This part closes the shaft end of a 15 kW servo motor and hangs all 86 kg of it on the customer's machine. Depths run from the machine's face into the motor; x and y start at the shaft axis.

- Machine: 200 mm recess, deeper than the 4 mm pilot; four M12 on a 235 mm circle at 45°, tightened from the motor's side; 220 mm square free.
- Aluminium frame: face at 35, bore 200 × 9 deep, M10 threads at (−56, 98) and its quarter turns, 6 mm dowel at (55, 95) standing out 5 mm.
- Ball bearing 140 × 33, starting at 10.2: 7.0 kN radial, 2.6 kN axial. A steel ring 176/128 clamps it from inside, with M6 threads at radius 78, at 90, 210 and 330°. Its screws enter from the pilot's face, through holes that lead past the shaft seal; a 1 mm copper ring seals each 6 mm high head.
- Shaft seal 85 × 10, outer face flush with the pilot. A circlip sweeps 78 mm diameter from 7.7 to 10.2.

Frame joint IP67, about 110 °C, 2,000 a year.

The bearing seat must stay true and tight when hot. Cast iron grows nearly like bearing steel; aluminium would open a 140 mm seat by about 0.12 mm more over 80 K. Sand casting suits 2,000 a year and gives 1° of draft; seats and faces are then turned.

The seat is 32.8 mm deep, so the 33 mm bearing stands 0.2 mm proud and the ring really clamps it. A 128 mm bore leaves a 6 mm shoulder for outward thrust. The seal stops on a 2 mm step.

The spigot is 199.9 × 8 mm, with an O-ring groove of 196 mm. Corner channels admit the M12 heads and leave 18.5 mm of iron under them. The M10 heads sink 13.5 mm into the flange face, to stay clear of the machine.

Six pockets around the 160 mm hub save iron. The ribs between them are 6 mm thick, but 18 mm where the three M6 screws pass, because those holes break out of the hub's wall.

The part in CadQuery (millimetres):

```python
"""Front bracket."""

import math
import cadquery as cq

SQUARE = 220
HALF = SQUARE / 2
CORNER_CIRCLE = 268
FLANGE_T = 20
BRACKET_T = 35
PILOT_D, PILOT_H = 200, 4
MOUNT_PCD, MOUNT_HOLE, SPOT_D, SPOT_DEPTH = 235, 13.5, 21, 1.5
SAND_DRAFT, DIE_DRAFT = 1, 1.5
SAND_STOCK = 3
LEAD_IN = 0.5
SHOULDER = 64.5  # from the axis to a corner channel's side walls
CHANNEL_FOOT = 85.5  # where a corner channel's wall meets its slanted floor
REGISTER_D, REGISTER_L, REGISTER_PLAY = 200, 8, 0.1
TIE_AT = (-56, 98)  # M10 screws into the frame, one on each side
TIE_SINK_D, TIE_SINK = 17.5, 13.5
DOWEL_AT, DOWEL_D, DOWEL_L, DOWEL_IN = (55, 95), 6, 16, 11
FRONT_BEARING = (65, 140, 33)  # 6313, located both ways: about 16,000 h at 1500 rpm under 7.0 kN radial and 2.6 kN axial
OIL_SEAL = (65, 85, 10)
HUB_FACE = BRACKET_T + REGISTER_L
COLLAR_AT = HUB_FACE + 0.2  # the bearing stands proud, so that its retainer clamps it
FRONT_BEARING_AT = COLLAR_AT - FRONT_BEARING[2]
BIG_GROOVE_D = 196
BIG_GROOVE_W = 3.3
SEAL_WEB_D, SEAL_WEB_END, CLIP_ROOM_D = 81, 8.5, 128
HUB_R, POCKET_R, POCKET_FLOOR = 80, 93, 22
RIB_T, RIBS = 6, 6
RETAINER_R, RETAINER_RIB_T, RETAINER_SINK = 78, 18, 8  # the ribs that the retainer's screws pass are thicker
RETAINER_ANGLES = (90, 210, 330)
CLEAR = {2.5: 2.9, 3: 3.4, 4: 4.5, 6: 6.6, 10: 11}
DRILL_POINT = 140


def turn(point, degrees):
    """A point of the plane, turned about the origin."""
    c, s = math.cos(math.radians(degrees)), math.sin(math.radians(degrees))
    return (point[0] * c - point[1] * s, point[0] * s + point[1] * c)


def four(point):
    return [turn(point, 90 * k) for k in range(4)]


def slope(degrees, length):
    return length * math.tan(math.radians(degrees))


def revolved(points):
    """The half section through (diameter, z) points, revolved about z."""
    return cq.Workplane("XZ").polyline([(d / 2, z) for d, z in points]).close().revolve(360, (0, 0, 0), (0, 1, 0))


def blind_hole(steps):
    """A drilled hole from z = 0 downward, through (diameter, depth) steps; it ends in the drill's point."""
    points, top = [(0, 0)], 0
    for d, depth in steps:
        points, top = points + [(d, -top), (d, -depth)], depth
    return revolved(points + [(0, -top - slope(90 - DRILL_POINT / 2, steps[-1][0] / 2))])


TIES = four(TIE_AT)
MOUNTS = four(turn((MOUNT_PCD / 2, 0), 45))
RETAINER_SCREWS = [turn((RETAINER_R, 0), a) for a in RETAINER_ANGLES]


def register(face, way):
    """The spigot that centres a bracket in the frame, with its O-ring groove, from the joint face outward."""
    d, land = REGISTER_D - REGISTER_PLAY, (REGISTER_L - BIG_GROOVE_W) / 2
    run = [(d, 0), (d, land), (BIG_GROOVE_D, land), (BIG_GROOVE_D, land + BIG_GROOVE_W), (d, land + BIG_GROOVE_W),
           (d, REGISTER_L - LEAD_IN), (d - 2 * LEAD_IN, REGISTER_L)]
    return [(dia, face + way * z) for dia, z in run]


def front_casting():
    """The grey iron casting of the front bracket, with its stock; it parts at the flange face."""
    s, lean = SAND_STOCK, slope(SAND_DRAFT, SAND_STOCK)
    channel_h = BRACKET_T + s - FLANGE_T

    # room for a mounting bolt's head
    far = HALF + 20
    channel_outline = (
        cq.Sketch()
        .polygon([(far, SHOULDER), (far, far), (SHOULDER, far), (SHOULDER, CHANNEL_FOOT), (CHANNEL_FOOT, SHOULDER), (far, SHOULDER)])
        .vertices("<(1,1,0)")
        .fillet(4)
    )
    channel = (
        cq.Workplane("XY", origin=(0, 0, BRACKET_T + s))
        .placeSketch(channel_outline)
        .extrude(-channel_h, taper=SAND_DRAFT)
        .faces("<Z")
        .edges()
        .fillet(2.5)
    )

    # six pockets between hub and wall
    floor = (
        cq.Sketch()
        .circle(POCKET_R)
        .circle(HUB_R, mode="s")
        .parray(POCKET_R / 2, 0, 360, RIBS)
        .rect(POCKET_R + 2, RIB_T, mode="s")
        .reset()
        .parray(POCKET_R / 2, 0, 360, len(RETAINER_ANGLES))
        .rect(POCKET_R + 2, RETAINER_RIB_T, mode="s")
        .reset()
        .vertices()
        .fillet(4)
    )
    pocket = (
        cq.Workplane("XY", origin=(0, 0, POCKET_FLOOR))
        .placeSketch(floor)
        .extrude(HUB_FACE + s - POCKET_FLOOR, taper=-DIE_DRAFT)
        .faces("<Z")
        .edges()
        .fillet(3)
        .rotate((0, 0, 0), (0, 0, 1), RETAINER_ANGLES[0])
    )

    outline = (
        cq.Sketch()
        .rect(SQUARE + 2 * lean, SQUARE + 2 * lean)
        .circle(CORNER_CIRCLE / 2 + lean, mode="i")
        .vertices()
        .fillet(6)
    )
    casting = cq.Workplane("XY", origin=(0, 0, -s)).placeSketch(outline).extrude(BRACKET_T + 2 * s, taper=SAND_DRAFT)
    for k in range(4):
        casting = casting.cut(channel.rotate((0, 0, 0), (0, 0, 1), 90 * k))
    top, ring, pilot = HUB_FACE + s, REGISTER_D + 2 * s, PILOT_D + 2 * s
    casting = casting.union(
        revolved([(0, -PILOT_H - s), (pilot - 0.5, -PILOT_H - s), (pilot, -s), (ring, BRACKET_T + s), (ring - 0.5, top), (0, top)])
    )
    casting = casting.cut(pocket)
    way, seat = SEAL_WEB_D - 2 * s, FRONT_BEARING[1] - 2 * s
    return casting.cut(
        revolved([(0, -PILOT_H - s), (way + 0.5, -PILOT_H - s), (way, -s), (way + 1, SEAL_WEB_END + s), (CLIP_ROOM_D - 2 * s, SEAL_WEB_END + s),
                  (CLIP_ROOM_D - 2 * s + 0.5, FRONT_BEARING_AT + s), (seat - 1, FRONT_BEARING_AT + s), (seat + 0.5, HUB_FACE + s), (0, HUB_FACE + s)])
    )


FRONT_FACE = [(PILOT_D - 2 * LEAD_IN, -PILOT_H), (PILOT_D, LEAD_IN - PILOT_H), (PILOT_D, 0)]
FRONT_SEAL_BORE = [(OIL_SEAL[1] + 1, -PILOT_H), (OIL_SEAL[1], 1.4 - PILOT_H), (OIL_SEAL[1], OIL_SEAL[2] - PILOT_H), (SEAL_WEB_D, OIL_SEAL[2] - PILOT_H)]
FRONT_BEARING_BORE = [(FRONT_BEARING[1] + 2, HUB_FACE), (FRONT_BEARING[1], HUB_FACE - 1), (FRONT_BEARING[1], FRONT_BEARING_AT),
                      (CLIP_ROOM_D, FRONT_BEARING_AT), (CLIP_ROOM_D, SEAL_WEB_END), (SEAL_WEB_D, SEAL_WEB_END)]


def from_below(z):
    """A workplane at height z that looks down; its y runs against the part's."""
    return cq.Workplane(cq.Plane(origin=(0, 0, z), xDir=(1, 0, 0), normal=(0, 0, -1)))


far = CORNER_CIRCLE + 20
bracket = front_casting().intersect(
    revolved([*FRONT_FACE, (far, 0), (far, BRACKET_T), *register(BRACKET_T, 1), *FRONT_BEARING_BORE, *reversed(FRONT_SEAL_BORE)])
)
bracket = (
    bracket.copyWorkplane(cq.Workplane("XY", origin=(0, 0, BRACKET_T)))
    .pushPoints(MOUNTS)
    .cboreHole(MOUNT_HOLE, SPOT_D, BRACKET_T - FLANGE_T + SPOT_DEPTH)
    .copyWorkplane(from_below(0))
    .pushPoints([(x, -y) for x, y in TIES])
    .cboreHole(CLEAR[10], TIE_SINK_D, TIE_SINK)
    .copyWorkplane(from_below(-PILOT_H))
    .pushPoints([(x, -y) for x, y in RETAINER_SCREWS])
    .cboreHole(CLEAR[6], CLEAR[10], RETAINER_SINK)
    .cut(blind_hole([(DOWEL_D + 0.2, DOWEL_L - DOWEL_IN + 1)]).translate((*DOWEL_AT, BRACKET_T)))
)

result = bracket
```
